Last conducting plate of a fuel cell stack, where hydrogen enters and leaves the pile. One a stack, 2,000 a year.

- Datum: plate centre; x across, y down. Thickness available: 5.05.
- Inner face: one cell with a field of 290 x 52. Its films have 5 x 17 openings at (−157, −18.5) and (157, 18.5), which continue as manifolds through all the other cells. A silicone bead, 1.7 wide and 1.35 high, runs round field and openings along y = ±30.7 and out to x = ±162.2; the film stays 0.05 off the plate.
- Outer face: a flat copper sheet takes 65 A.
- Gas comes through steel bushes with 4.5 bores at (−157, −15.5) and (157, 24.5). O-rings 7 x 2.5 press on this plate round them.
- Water must run out level through the second port.
- This end cell is cooled by upright air, like its neighbours in the pile.
- Dowels, 3 thick, at (−166.5, −26) and (166.5, 11).
- Wet hydrogen at 0.5 bar, 75 °C.

The manifolds must end here and turn into round ports that an O-ring can seal. So the 5 x 17 mm openings are only sumps, 2 mm deep, and a 4.5 mm bore leads from each to the outer face. The land round the bores stays flat for the O-rings.

The outlet bore reaches y = 26.75. The lowest fuel groove ends at 25.4, so water runs out 1.35 mm below it.

Graphite-filled BMC, compression moulded, conducts the 65 A and gives grooves, sumps and bores in one pressing. Pins for the bores shut on the sumps' cores.

The inner face has six fuel grooves in three passes, and a gland 1 mm deep that squeezes the bead by 22%. On the outer face 81 air channels, 2.8 mm deep, cool the end cell, and the ribs between them press on the copper. A hole and a slot, 3.2 mm wide, fit the dowels outside the gland.

CAD program (CadQuery, mm):

```python
"""Anode plate. The negative end of the block. Its ribs bear on the collector, and its air channels only cool the last cell."""

import math
import cadquery as cq

CELL_PITCH = 5.5
CELL_W, CELL_H, CELL_R = 304, 68, 6
EAR_W, EAR_H, EAR_ROOT_R = 20, 31, 5
PORT_X, PORT_Y = 157, (CELL_H - EAR_H) / 2
PORT_W, PORT_H, PORT_R, PORT_DRAFT = 5, 17, 1.5, 2  # hydrogen manifolds
INLET_DROP, OUTLET_DROP = 3, 6  # under the manifolds' middle: the outlet runs level from the floor, under the lowest fuel groove, and drains it
DOWEL_X, DOWEL_RISE = 166.5, 7.5  # both lie over their ears' middle, so that no layer goes on turned round
DOWEL_HOLE = 3.2
DOWEL_SLOT = 3.7
MEMBRANE_T = 0.05
PAPER_T = 0.2  # carbon paper as pressed, by 20% from 0.25 free
ACTIVE_W = 290
MEA_T = MEMBRANE_T + 2 * PAPER_T
PLATE_T = CELL_PITCH - MEA_T
PLATE_PARTING, PLATE_DRAFT = 2, 12  # the edge falls both ways from a ridge; the air channels' flanks lean as much
CHANNELS, CHANNEL_PITCH, CHANNEL_DEPTH, CHANNEL_R = 81, 3.6, 2.8, 0.8
SUMP_DEPTH, PORT_BORE = 2, 4.5  # where the manifolds end in the last plate, and the holes that feed them
GROOVES, GROOVE_PITCH, GROOVE_W, GROOVE_DEPTH, GROOVE_R = 6, 2.9, 1.5, 0.6, 1.2  # three passes; 5 mbar at full flow
GROOVE_DRAFT = 7  # of fuel grooves and glands
GLAND_W, GLAND_DEPTH = 2.7, 1
ANODE_SEAL_INSET = 3.3  # from the plate's edge to the middle of the bead
PORT_SEAL_OFFSET = 2.7  # from the port's side to the middle of the bead
SEALED_EAR_W = PORT_X + PORT_W / 2 + PORT_SEAL_OFFSET + ANODE_SEAL_INSET - CELL_W / 2
MANIFOLDS = [(-PORT_X, PORT_Y), (PORT_X, -PORT_Y)]  # the inlet is high, the outlet low, so that water drains
PORTS = [(x, -up) for x, up in MANIFOLDS]  # the same on a plate
FITTINGS = [(x, up - drop) for (x, up), drop in zip(MANIFOLDS, (INLET_DROP, OUTLET_DROP))]
DOWELS = [(-DOWEL_X, DOWEL_RISE + PORT_Y), (DOWEL_X, DOWEL_RISE - PORT_Y)]


def cell_corners(inset=0.0, ear_w=EAR_W):
    """The cell's outline, drawn in by inset."""
    side, ear = CELL_W / 2 - inset, CELL_W / 2 + ear_w - inset
    top, root = CELL_H / 2 - inset, CELL_H / 2 - EAR_H + inset
    radius = CELL_R - inset
    half = [(side, root, EAR_ROOT_R + inset), (ear, root, radius), (ear, top, radius), (-side, top, radius)]
    return [(way * x, way * y, r) for way in (1, -1) for x, y, r in half]


def cell_outline(inset=0.0, ear_w=EAR_W, z=0.0):
    """The outline with its square corners rounded, at height z."""
    corners = cell_corners(inset, ear_w)
    outline = cq.Workplane("XY", origin=(0, 0, z))
    for i, (x, y, radius) in enumerate(corners):
        corner = cq.Vector(x, y)
        before = (cq.Vector(*corners[i - 1][:2]) - corner).normalized()
        after = (cq.Vector(*corners[(i + 1) % len(corners)][:2]) - corner).normalized()
        start = corner + before * radius
        middle = corner + (before + after) * (radius * (1 - math.sqrt(0.5)))
        end = corner + after * radius
        outline = outline.lineTo(start.x, start.y) if i else outline.moveTo(start.x, start.y)
        outline = outline.threePointArc((middle.x, middle.y), (end.x, end.y))
    return outline.close()


def dowel_holes():
    """A slot in the inlet's ear and a round hole in the outlet's."""
    inlet, outlet = [(x, -up) for x, up in DOWELS]
    slot = cq.Workplane("XY").pushPoints([inlet]).slot2D(DOWEL_SLOT, DOWEL_HOLE).extrude(PLATE_T)
    hole = cq.Workplane("XY").pushPoints([outlet]).circle(DOWEL_HOLE / 2).extrude(PLATE_T)
    return slot.union(hole)


def anode_track(width):
    """The loop round the hydrogen field and both ports."""
    outer = cell_outline(ANODE_SEAL_INSET - width / 2, SEALED_EAR_W).extrude(GLAND_DEPTH, taper=GROOVE_DRAFT)
    inner = cell_outline(ANODE_SEAL_INSET + width / 2, SEALED_EAR_W).extrude(GLAND_DEPTH, taper=-GROOVE_DRAFT)
    return outer.cut(inner)


def fuel_groove(k):
    """One of the parallel grooves that wind in three passes from port to port."""
    outer = (3 * GROOVES - 1) / 2 * GROOVE_PITCH
    turn = ACTIVE_W / 2 - GROOVE_PITCH / 2
    first, last = k * GROOVE_PITCH, (GROOVES - 1 - k) * GROOVE_PITCH
    middle = (first - last) / 2
    points = [cq.Vector(x, y) for x, y in [
        (PORT_X, outer - first), (first - turn, outer - first), (first - turn, middle),
        (turn - last, middle), (turn - last, last - outer), (-PORT_X, last - outer)]]
    mouth = GROOVE_W / 2
    floor = mouth - GROOVE_DEPTH * math.tan(math.radians(GROOVE_DRAFT))

    def across(point, heading):
        """A plane across the groove, with its x axis upward."""
        return cq.Workplane(cq.Plane(origin=point, xDir=(0, 0, 1), normal=heading))

    def section(point, heading):
        profile = [(0, -mouth), (GROOVE_DEPTH, -floor), (GROOVE_DEPTH, floor), (0, mouth)]
        return across(point, heading).polyline(profile).close()

    def round_end(point, way):
        profile = [(0, 0), (0, mouth), (GROOVE_DEPTH, floor), (GROOVE_DEPTH, 0)]
        return across(point, cq.Vector(-1, 0, 0)).polyline(profile).close().revolve(180, (0, 0), (way, 0))

    groove = round_end(points[0], -1)
    bends = [1, 1, -1, -1, 0]  # left, left, right, right
    for i, bend in enumerate(bends):
        start, end = points[i], points[i + 1]
        heading = (end - start).normalized()
        if i > 0:
            start = start + heading * GROOVE_R
        if bend:
            end = end - heading * GROOVE_R
        groove = groove.union(section(start, heading).extrude((end - start).Length))
        if bend:
            centre = -bend * GROOVE_R
            groove = groove.union(section(end, heading).revolve(90, (0, centre), (bend, centre)))
    return groove.union(round_end(points[-1], 1))


def port_cores(depth):
    port = cq.Sketch().rect(PORT_W, PORT_H).vertices().fillet(PORT_R)
    return cq.Workplane("XY").pushPoints(PORTS).placeSketch(port).extrude(depth, taper=PORT_DRAFT)


def air_channel():
    """A vee with a round floor, open on the plate's air side."""
    lean = math.radians(PLATE_DRAFT)
    point = CHANNEL_DEPTH - CHANNEL_R + CHANNEL_R / math.sin(lean)
    mouth = point * math.tan(lean)
    floor = PLATE_T - CHANNEL_DEPTH
    x, z = CHANNEL_R * math.cos(lean), floor + CHANNEL_R * (1 - math.sin(lean))
    return (
        cq.Workplane("XZ")
        .moveTo(-mouth, PLATE_T)
        .lineTo(-x, z)
        .threePointArc((0, floor), (x, z))
        .lineTo(mouth, PLATE_T)
        .close()
        .extrude(CELL_H, both=True)
    )


upper = cell_outline(z=PLATE_PARTING).extrude(PLATE_T - PLATE_PARTING, taper=PLATE_DRAFT)
lower = cell_outline(z=PLATE_PARTING).extrude(-PLATE_PARTING, taper=PLATE_DRAFT)
plate = upper.union(lower)

plate = plate.cut(port_cores(SUMP_DEPTH)).cut(anode_track(GLAND_W))
for k in range(GROOVES):
    plate = plate.cut(fuel_groove(k))

bores = cq.Workplane("XY").pushPoints([(x, -up) for x, up in FITTINGS]).circle(PORT_BORE / 2).extrude(PLATE_T)
plate = plate.cut(bores).cut(dowel_holes())

channel = air_channel().val()
channels = (
    cq.Workplane("XY")
    .rarray(CHANNEL_PITCH, 1, CHANNELS, 1)
    .eachpoint(lambda place: channel.moved(place))
)
plate = plate.cut(channels)

result = plate
```
